This plate carries a servo motor's rear bearing, between socket ring and encoder. Their outline is 80 square, corners cut to 25.5 from the centre planes. Datum: front joint face. Angles: anticlockwise from horizontal, seen from the shaft end.

- Bearing 15 x 35 x 11, from 7 ahead to 4 behind; it slides, pushed forward by a wave spring 1.5 high. Radial load 244 N, spring 105 N. Its outer ring mustn't creep.
- Socket ring: bore 63, 2 deep; 2 mm dowel at 258° on a 75.6 circle.
- Four M4 screws from behind, on an 82 circle from 60°; heads 7 x 4 on 0.5 washers, flush or lower.
- Encoder base, 8 behind: bore 18.1, M3 at 45° and 225° on a 51 circle. Cover: four M3 on the 82 circle from 30°.
- Earth terminal on the front face, M3 from behind, 135° on the 51 circle.
- A 12 mm hub turns from 6 behind.
- Live contacts end 2.6 ahead, in a 27 wide window at the top; keep 3 clear.

Both faces seal. 30,000 yearly.

Die-cast A380 gives the boss, ribs and screw notches in one shot. Turning then brings the bearing seat and both spigots onto one axis, before drilling, tapping and painting. Paint must stay off the seat, the spigots, the threads and the front face, or the bearing won't go in and the earth terminal will sit on an insulator.

The bearing reaches 7 mm ahead of the plate, so a 40.5 mm boss carries it with 2.75 mm of wall. An O-ring groove in the middle of the seat lets rubber grip the outer ring while it can still slide. The seat runs 1.5 mm past the bearing for the spring.

The screw heads sit in four open notches, 5 deep, with 3 mm of metal under them. A pocket round the boss leaves a 3 mm floor. Its four ribs are 7 wide, because the base screws and the earth screw pass through them.

The front spigot is cut away over 27 mm at the top, to 0.5 below the joint face. That puts the live contacts 3.1 mm from metal inside the socket ring's bore. But they run on outward past it, and a cut that ended with the spigot, 31.47 mm from the axis, would leave the joint face only 2.6 mm away at the bore's edge, 0.4 short of the 3 asked. So the cut reaches 32.2 mm from the axis. That gives 2.6 + 0.5 = 3.1 there too, and the way round the ring's 0.3 chamfer to the uncut face is 2.3 + 0.4 + 0.4 = 3.1. It leaves 0.7 of land beside the O-ring groove. Further out, the ring's plastic lies between. Each joint face has an O-ring: one groove here at the front, one at the back.

CAD program (build123d, mm):

```python
"""Rear bracket. z = 0 is the motor's mounting face, 86.5 ahead of the front joint face; +z points to the shaft end, and y is up."""

from functools import cache
from math import cos, radians, sin, tan
from build123d import *

SIDE = 80
RELIEF, RELIEF_R, EDGE_R = 25.5, 7, 1
HOUSING_BACK = -86.5
BRACKET_BACK = -94.5
SEAM_R = 0.8
ROOT_R = 0.8
BREAK = 0.5
DRAFT = 1.25
CORE_DRAFT = 2.5
LOBE_CIRCLE, BODY_SCREW_ANGLE, COVER_SCREW_ANGLE = 41, 60, 30
M3_CLEAR, M4_CLEAR, REAM_STOCK, DRILL_POINT = 3.4, 4.5, 0.2, tan(radians(20))
REAR_BEARING = (15, 35, 11, 21.4)
REAR_SEAT = -79.5
WASHER_GAP = 1.5
SEAT_PLAY = 0.01
REAR_BEARING_BACK = REAR_SEAT - REAR_BEARING[2]
REAR_FLOOR, REAR_BEARING_MIDDLE = REAR_BEARING_BACK - WASHER_GAP, REAR_SEAT - REAR_BEARING[2] / 2
BOSS_W = 7
BRACKET_RING = (66, 1.5)
GROOVE_W = 2.1
GROOVE_DEPTH = 1.2
BORE_GROOVE_W = 1.4
BORE_GROOVE_DEPTH = 0.78
SMALL_DOWEL = (2, 6)
SMALL_DOWEL_CIRCLE = 37.8
SMALL_DOWEL_ANGLE = 258
SMALL_DOWEL_BEYOND = 0.6
DOWEL_SUNK = 0.6  # the share of a dowel's length, with its grooved half, that is driven into its reamed hole
HOUSING_PLAY = 0.06
PORT_BOSS_W = 27
HEAD_POCKET_D, HEAD_SEAT = 8.6, -89.5
REAR_SPIGOT_D, REAR_SPIGOT_BORE, REAR_SPIGOT_H, SPIGOT_GAP_FLOOR = 63, 58.5, 2, -87
SPIGOT_GAP_R = 32.2  # past the socket ring's bore, and 0.7 short of the O-ring groove
HUB_BOSS_D, REAR_POCKET_FLOOR, STUB_GAP_D = 40.5, -91.5, 13
BASE_PILOT_D, BASE_PILOT_H, SCREW_CIRCLE, BASE_SCREW_ANGLE, EARTH_ANGLE = 18, 1.5, 25.5, 45, 135


def polar(r, angle):
    return r * cos(radians(angle)), r * sin(radians(angle))


def around(r, count, start):
    return [polar(r, start + k * 360 / count) for k in range(count)]


def level(z):
    return Plane.XY.offset(z)


BODY_SCREWS = around(LOBE_CIRCLE, 4, BODY_SCREW_ANGLE)
COVER_SCREWS = around(LOBE_CIRCLE, 4, COVER_SCREW_ANGLE)
BASE_SCREWS = around(SCREW_CIRCLE, 2, BASE_SCREW_ANGLE)
EARTH_SCREW = polar(SCREW_CIRCLE, EARTH_ANGLE)
SMALL_DOWEL_AT = polar(SMALL_DOWEL_CIRCLE, SMALL_DOWEL_ANGLE)


def body_outline(edge_r=EDGE_R):
    """The square section with its four corner reliefs, which leave room for a key to the screws that hold the motor's front flange."""
    with BuildSketch() as sketch:
        Rectangle(SIDE, 2 * RELIEF)
        Rectangle(2 * RELIEF, SIDE)
        fillet(sketch.vertices().filter_by(lambda v: max(abs(v.X), abs(v.Y)) < RELIEF + 1), RELIEF_R)
        fillet(sketch.vertices().filter_by(lambda v: max(abs(v.X), abs(v.Y)) > SIDE / 2 - 0.1), edge_r)
    return sketch.sketch


def lobe_notches(angle, d):
    """Four notches round the screws in the lobes, open to the flat and to the relief."""
    x, y = polar(LOBE_CIRCLE, angle)
    with BuildSketch() as sketch:
        with PolarLocations(0, 4), Locations((x - d / 2, y - d / 2)):
            RectangleRounded(3 * d, 3 * d, d / 2, align=(Align.MIN, Align.MIN))
    return sketch.sketch


def ribbed_pocket(inner_d, outer_d, ribs, width):
    """A ring-shaped pocket between a bearing boss and a spigot, crossed by evenly spaced ribs, the first along x."""
    with BuildSketch() as sketch:
        Circle(outer_d / 2)
        Circle(inner_d / 2, mode=Mode.SUBTRACT)
        with PolarLocations(0, ribs):
            Rectangle(outer_d, width, align=(Align.MIN, Align.CENTER), mode=Mode.SUBTRACT)
        fillet(sketch.vertices(), 2)
    return sketch.sketch


def turned(*corners):
    """A half section of (r, z) corners, to be revolved about z."""
    with BuildSketch(Plane.XZ) as sketch:
        Polygon(*corners, align=None)
    return sketch.sketch


def ring(inner_d, outer_d, z0, z1):
    return turned((inner_d / 2, z0), (outer_d / 2, z0), (outer_d / 2, z1), (inner_d / 2, z1))


def face_groove(o_ring, z, way):
    """The groove of an O-ring in a flat face; way is the sign of z into the piece."""
    return ring(o_ring[0] - 0.2, o_ring[0] - 0.2 + 2 * GROOVE_W, z, z + way * GROOVE_DEPTH)


def bore_groove(bore, z):
    """The groove of an O-ring in a bore."""
    return ring(bore - 1, bore + 2 * BORE_GROOVE_DEPTH, z - BORE_GROOVE_W / 2, z + BORE_GROOVE_W / 2)


def dowel_seat(dowel, beyond):
    """A reamed hole down from z = 0, with the drilled hole and its point beyond."""
    r, drilled_r, depth = dowel[0] / 2, (dowel[0] - REAM_STOCK) / 2, dowel[1] * DOWEL_SUNK
    with BuildPart(mode=Mode.PRIVATE) as hole:
        revolve(turned((0, 0), (r, 0), (r, -depth), (drilled_r, -depth), (drilled_r, -depth - beyond), (0, -depth - beyond - drilled_r * DRILL_POINT)), Axis.Z)
    return hole.part


def edges_at(part, z):
    return part.edges().filter_by(lambda e: abs((e @ 0).Z - z) + abs((e @ 0.5).Z - z) < 1e-3)


def outer_edges(part, z):
    return part.faces().filter_by(Plane.XY).filter_by(lambda f: abs(f.center().Z - z) < 1e-3).sort_by(SortBy.AREA)[-1].outer_wire().edges()


def spigot_gap():
    """The front spigot is broken behind the live contacts, and the joint face just outside it is cut too, so that they stay 3 mm from metal"""
    with BuildSketch() as sketch:
        with Locations((0, REAR_SPIGOT_BORE / 2)):
            Rectangle(PORT_BOSS_W, 12)
    return sketch.sketch


@cache
def make_rear_bracket():
    """Die-cast plate with the floating bearing's seat, where an O-ring keeps the outer ring from creeping; the body screws' heads lie in its four notches."""
    spigot_r, spigot_end, seat_r = (REAR_SPIGOT_D - HOUSING_PLAY) / 2, HOUSING_BACK + REAR_SPIGOT_H, (REAR_BEARING[1] + SEAT_PLAY) / 2
    pilot_r, pilot_end, lean = BASE_PILOT_D / 2, BRACKET_BACK - BASE_PILOT_H, tan(radians(CORE_DRAFT))
    with BuildPart() as part:
        extrude(level(HOUSING_BACK) * body_outline(), amount=BRACKET_BACK - HOUSING_BACK, taper=DRAFT)
        fillet(outer_edges(part, HOUSING_BACK), SEAM_R)
        extrude(level(BRACKET_BACK) * lobe_notches(BODY_SCREW_ANGLE, HEAD_POCKET_D), amount=HEAD_SEAT - BRACKET_BACK, taper=CORE_DRAFT, mode=Mode.SUBTRACT)
        # spigots, bearing boss, pocket, grooves and holes
        pocket = Location((0, 0, HOUSING_BACK), BASE_SCREW_ANGLE) * ribbed_pocket(HUB_BOSS_D + 1.5, REAR_SPIGOT_BORE - 0.5, 4, BOSS_W)
        extrude(pocket, amount=REAR_POCKET_FLOOR - HOUSING_BACK, taper=CORE_DRAFT, mode=Mode.SUBTRACT)
        fillet(edges_at(part, REAR_POCKET_FLOOR), ROOT_R)
        revolve(turned((REAR_SPIGOT_BORE / 2, HOUSING_BACK), (spigot_r, HOUSING_BACK), (spigot_r, spigot_end - 0.3), (spigot_r - 0.3, spigot_end),
                       (REAR_SPIGOT_BORE / 2 + REAR_SPIGOT_H * lean, spigot_end)), Axis.Z)
        with BuildSketch(level(SPIGOT_GAP_FLOOR)):
            add(spigot_gap())
            Circle(SPIGOT_GAP_R, mode=Mode.INTERSECT)
        extrude(amount=spigot_end - SPIGOT_GAP_FLOOR, mode=Mode.SUBTRACT)
        revolve(turned((0, HOUSING_BACK), (HUB_BOSS_D / 2 + (REAR_SEAT - HOUSING_BACK) * lean, HOUSING_BACK), (HUB_BOSS_D / 2, REAR_SEAT), (0, REAR_SEAT)), Axis.Z)
        revolve(turned((0, BRACKET_BACK), (pilot_r, BRACKET_BACK), (pilot_r, pilot_end + 0.3), (pilot_r - 0.3, pilot_end), (0, pilot_end)), Axis.Z)
        revolve(turned((0, REAR_SEAT), (seat_r + BREAK, REAR_SEAT), (seat_r, REAR_SEAT - BREAK), (seat_r, REAR_FLOOR), (STUB_GAP_D / 2, REAR_FLOOR),
                       (STUB_GAP_D / 2, pilot_end), (0, pilot_end)), Axis.Z, mode=Mode.SUBTRACT)
        revolve(bore_groove(REAR_BEARING[1], REAR_BEARING_MIDDLE), Axis.Z, mode=Mode.SUBTRACT)
        revolve(face_groove(BRACKET_RING, HOUSING_BACK, -1), Axis.Z, mode=Mode.SUBTRACT)
        revolve(face_groove(BRACKET_RING, BRACKET_BACK, 1), Axis.Z, mode=Mode.SUBTRACT)
        with BuildSketch(level(HOUSING_BACK)):
            with Locations(*BODY_SCREWS):
                Circle(M4_CLEAR / 2)
            with Locations(EARTH_SCREW):
                Circle(M3_CLEAR / 2)
            with Locations(*COVER_SCREWS, *BASE_SCREWS):
                Circle(1.5)  # M3
        extrude(amount=BRACKET_BACK - HOUSING_BACK, mode=Mode.SUBTRACT)
        with Locations((*SMALL_DOWEL_AT, HOUSING_BACK)):
            add(dowel_seat(SMALL_DOWEL, SMALL_DOWEL_BEYOND), mode=Mode.SUBTRACT)
    return part.part


result = make_rear_bracket()
```
